- Keeps an M4 bolt from crushing a thin-walled tube that it passes through sideways.
- Datum: the tube's outer face. The tube is 25 mm across, with 1 mm walls.
- The outer wall has an 8 mm hole, the inner wall a 7 mm hole on the same axis.
- A 2.5 mm plate bears on the outer face and a 6 mm pad on the inner one; the bolt clamps both.
- It goes in from the outer face, and must stop at the right depth by itself.
- Load: the bolt's clamping force, 2.5 kN.
- Outdoors, on an aircraft.
- Quantity: 1,600 a year.

The clamping force has to pass from plate to pad without bending the walls, so the sleeve is 25 mm long, flush with both faces of the tube.

The two hole sizes give it a stop. The body is 7.9 mm in diameter and 24 mm long, and passes the outer wall. A 6.9 mm spigot, 1 mm long, enters the inner wall, and the shoulder between them rests on that wall's inside. Both diameters leave 0.05 mm a side for adhesive. A 0.3 mm chamfer helps the spigot find its hole.

The bore is 4.5 mm, a medium clearance for M4. The smallest end face, inside the chamfer, is still 15 mm²; 2.5 kN over that is 167 MPa, below the 240 MPa or so at which 6061-T6 yields. It is a plain turned part from bar.

The part in FreeCAD (millimetres):

```python
"""Crush sleeve."""

import FreeCAD as App
import Part
from FreeCAD import Vector

CLEAR = {3: 3.4, 4: 4.5, 5: 5.5}  # ISO 273 medium
GLUE = 0.1  # taken off each diameter for adhesive
TUBE_W = 25
TUBE_WALL = 1
SPACER_D = 7
SPACER_BODY = 8  # the sleeve's hole in the tube's outer wall; its shoulder stops on the inner wall
CRUSH_SLEEVE, CRUSH_SPIGOT = (SPACER_BODY - GLUE, CLEAR[4], TUBE_W, 0.3), (SPACER_D - GLUE, TUBE_WALL)  # diameter, bore, length, chamfer; diameter, length

d, bore, length, edge = CRUSH_SLEEVE
spigot_d, spigot_length = CRUSH_SPIGOT
shoulder = length - spigot_length

spigot = Part.makeCylinder(spigot_d / 2, spigot_length, Vector(0, 0, shoulder))
spigot = spigot.makeChamfer(edge, [e for e in spigot.Edges if e.CenterOfMass.z > length - 0.01])

sleeve = Part.makeCylinder(d / 2, shoulder).fuse(spigot)
sleeve = sleeve.cut(Part.makeCylinder(bore / 2, length + 2, Vector(0, 0, -1)))

result = sleeve.removeSplitter()
Part.show(result)
```
